- Holds the hand winch of an umbrella on the back of its mast.
- Datum: the axle's centreline, 30 mm behind the mast's face. Sideways sizes are from the winch's middle; plus is the crank's side.
- Axle bearings: a 34 mm one on the crank's side, whose inner shoulder rests at +31 mm; a 14 mm bush on the other.
- Drum: 47 mm across, its end face at -30.3 mm. A wall 0.7 mm beyond it must stop the drum if it is wound the wrong way. An M4 set screw in that face, 13.5 mm from the axle's centreline, must stay in reach of its key.
- Pawl pivot: a 6 mm stud in the crank-side wall, 29.9 mm above the axle and 13.9 mm nearer the mast.
- Pawl spring: a 4 mm stud facing away from the mast, 45.5 mm above the axle, at +21.2 mm.
- Mast: a 6.2 mm hole 40 mm above the axle and an M6 thread 66 mm below, both at -4 mm.
- Cable: pulls up with 600 N, 49 mm off the mast.
- Cover: two M3 screws into the crank-side wall, 20 mm farther from the mast than the axle, one 48 mm above it and one 28 mm below.
- Must come off for service without tools. Outdoors; 1,200 a year.

Two bearings in line, with a wall against the mast between them, make a U. I fold it from 3 mm stainless 304, which needs no coat that bearings or a jammed drum would wear through. The walls are 62 mm apart inside, which puts one on the bearing's shoulder and the other 0.7 mm from the drum.

The cable pulls upward 49 mm off the mast, so the lower end wants to swing away. A tail 40 mm wide runs down to the mast's thread and takes a hand screw through a 6.6 mm hole. Levered about the chassis' top edge, 126 mm above, the screw holds 600 x 49 / 126 = 233 N. A pin pressed into the 6 mm hole above takes the upward pull in shear.

The blank is laser cut and folded with a 3 mm inside radius. The bearing, pawl and stud holes are finished in a jig after folding, so that bend scatter doesn't put the axle out of line. The far wall has a 5 mm hole for a key to the drum's set screw, and the near one two M3 threads for a cover.

The part in CadQuery (millimetres):

```python
"""Winch chassis. The origin is on the mast's face, level with the axle and in the winch's middle.
X points away from the mast, Y up it and Z toward the crank; the axle is at X = 30."""

import cadquery as cq

CHASSIS_T, CHASSIS_IN, CHASSIS_X, CHASSIS_Y = 3, 31, 58, (-37, 60)
TAIL_W = 40
TAIL_SCREW = -66
MIDDLE, WINCH_PIN = -4, 40  # the mast's middle plane, and the pin that locates the winch on it
AXLE_X = 30
COLLAR_Z = 24.7
BRAKE_T = 1.5
RATCHET_T = 4
GRUB_R = 13.5
PAWL_AT, PAWL_TURN = (-22, 24.5), -17  # its pivot from the axle, and how far round the ratchet it is set
SPRING_Y = 45.5
BEARING_D = 34
BUSH_OUT = 14
BOX_SCREWS = ((50, 48), (50, -28))
CHASSIS_OUT = CHASSIS_IN + CHASSIS_T
RATCHET_Z = COLLAR_Z - BRAKE_T - RATCHET_T
PAWL = (cq.Location((AXLE_X, 0, 0), (0, 0, 1), PAWL_TURN) * cq.Location((*PAWL_AT, 0))).toTuple()[0][:2]


low, high = CHASSIS_Y


def block(inset):
    return (
        cq.Workplane("XY", origin=(inset, low, 0))
        .box(CHASSIS_X - inset, high - low, 2 * (CHASSIS_OUT - inset), centered=(False, False, True))
        .faces("<X")
        .edges("|Y")
        .fillet(2 * CHASSIS_T - inset)
    )


tail_length = 2 * TAIL_W + low - TAIL_SCREW
tail = (
    cq.Workplane("YZ", origin=(0, TAIL_SCREW, MIDDLE))
    .moveTo((tail_length - TAIL_W) / 2, 0)
    .slot2D(tail_length, TAIL_W)
    .moveTo(0, 0)
    .circle(6.6 / 2)
    .extrude(CHASSIS_T)
)

result = (
    block(0)
    .cut(block(CHASSIS_T))
    .union(tail)
    # back
    .copyWorkplane(cq.Workplane("YZ"))
    .moveTo(SPRING_Y, RATCHET_Z + RATCHET_T / 2)
    .circle(4 / 2)
    .moveTo(WINCH_PIN, MIDDLE)
    .circle(6 / 2)
    .cutBlind(CHASSIS_T + 2)
    # bush side
    .copyWorkplane(cq.Workplane("XY", origin=(0, 0, -CHASSIS_OUT)))
    .moveTo(AXLE_X + GRUB_R, 0)  # for a key to the drum's set screw
    .circle(5 / 2)
    .moveTo(AXLE_X, 0)
    .circle(BUSH_OUT / 2)
    .cutBlind(CHASSIS_T + 2)
    # bearing side
    .copyWorkplane(cq.Workplane("XY", origin=(0, 0, CHASSIS_OUT)))
    .moveTo(*PAWL)
    .circle(6 / 2)
    .moveTo(AXLE_X, 0)
    .circle(BEARING_D / 2)
    .pushPoints(BOX_SCREWS)
    .circle(3 / 2)
    .cutBlind(-(CHASSIS_T + 2))
)
```
